Beside an oven's hot chamber, cooling air rises through a bay on each side. This part is the bay's inner wall, carries electrical units and props the deck above. Sizes are from its chamber-side face, the floor's top and the middle of its length.

- Deck underside 403.5 up, with 5.5 mm holes 14 toward the chamber, at ±100 along; load 125 N per tray.
- Floor pilots for 4.2 mm screws 16 outward, at ±100. The floor's air window, 4 to 42 outward and ±83 along, stays open.
- Left bay: a terminal block (two holes 60 apart, level) and three fuse holders (two holes 72 apart, upright).
- Right bay: two relays with the fuse holders' hole pattern.
- Cables pass 274.5 up, through a grommet for a 24 mm hole: 114 behind the middle on the left, 114 ahead of it on the right.
- Needed: 4,000 a year, half for each side.

The cable positions mirror front to back, so a tray turned half round fits the other side. One part then serves both bays: the relays use the first and third fuse positions, and the spare pilots do no harm.

It is laser cut from 1.5 mm stainless 430 and folded. The wall is 276 long. Its top flange turns 26 mm toward the chamber, under the deck. The feet turn 28 mm the other way, 52 long at each end only, which leaves 172 mm free for the 166 mm air window. Between the feet the wall runs straight down to the floor, so the bay stays closed toward the chamber.

As a pinned strip the wall buckles at π² x 200,000 x 77.6/403.5² = 940 N, against 125 N. Screws through the deck and the units get 3.3 mm pilots; the feet get 5.5 mm clearance holes.

CAD program (CadQuery, mm):

```python
"""Side tray."""

import cadquery as cq

CHASSIS = 1.5
PILOT, CLEAR = 3.3, 5.5  # holes for the 4.2 sheet-metal screws
FLOOR_Z = 64
DECK_Z = 469
FLOOR_TOP = FLOOR_Z + CHASSIS
TRAY_Y, TRAY_L, TRAY_H = 418, 276, DECK_Z - FLOOR_TOP
BAY_WINDOW = (38, 166)
BLOCK = (470 - TRAY_Y, 180 - FLOOR_TOP)
FUSES = [(y - TRAY_Y, 280 - FLOOR_TOP) for y in (470, 430, 390)]
GROMMET = (114, 340 - FLOOR_TOP)
BLOCK_HOLES, FUSE_HOLES = ((-30, 0), (30, 0)), ((0, -36), (0, 36))
SCREWS = {
    "tray": [(-16, y) for y in (-100, 100)],
    "block": [(BLOCK[0] + y, BLOCK[1] + z) for y, z in BLOCK_HOLES]
             + [(f[0] + y, f[1] + z) for f in FUSES for y, z in FUSE_HOLES],
    "deck": [(14, y) for y in (-100, 100)]}


def holes(plane, points, d, origin=(0, 0, 0)):
    return cq.Workplane(plane, origin=origin).pushPoints(points).circle(d / 2).extrude(4.5, both=True)


foot = BAY_WINDOW[1] / 2 + 3
tray = (
    cq.Workplane("XZ")
    .moveTo(0, 12)
    .lineTo(0, TRAY_H - 2 * CHASSIS)
    .tangentArcPoint((CHASSIS, TRAY_H - CHASSIS), relative=False)
    .lineTo(26, TRAY_H - CHASSIS)
    .lineTo(26, TRAY_H)
    .lineTo(CHASSIS, TRAY_H)
    .tangentArcPoint((-CHASSIS, TRAY_H - 2 * CHASSIS), relative=False)
    .lineTo(-CHASSIS, 12)
    .close()
    .extrude(TRAY_L / 2, both=True)
)

# a foot at each end of the floor's window
end_foot = (
    cq.Workplane("XZ", origin=(0, -foot, 0))
    .moveTo(-28, 0)
    .lineTo(-2 * CHASSIS, 0)
    .tangentArcPoint((0, 2 * CHASSIS), relative=False)
    .lineTo(0, 12)
    .lineTo(-CHASSIS, 12)
    .lineTo(-CHASSIS, 2 * CHASSIS)
    .tangentArcPoint((-2 * CHASSIS, CHASSIS), relative=False)
    .lineTo(-28, CHASSIS)
    .close()
    .extrude(TRAY_L / 2 - foot)
)
tray = tray.union(end_foot).union(end_foot.mirror("XZ"))
tray = tray.union(cq.Workplane("XY").box(CHASSIS, 2 * foot - 4, 12).translate((-CHASSIS / 2, 0, 6)))

tray = (
    tray
    .cut(holes("XY", SCREWS["tray"], CLEAR))
    .cut(holes("XY", SCREWS["deck"], PILOT, (0, 0, TRAY_H)))
    .cut(holes("YZ", SCREWS["block"], PILOT))
    .cut(holes("YZ", [GROMMET], 24))
)

result = tray
```
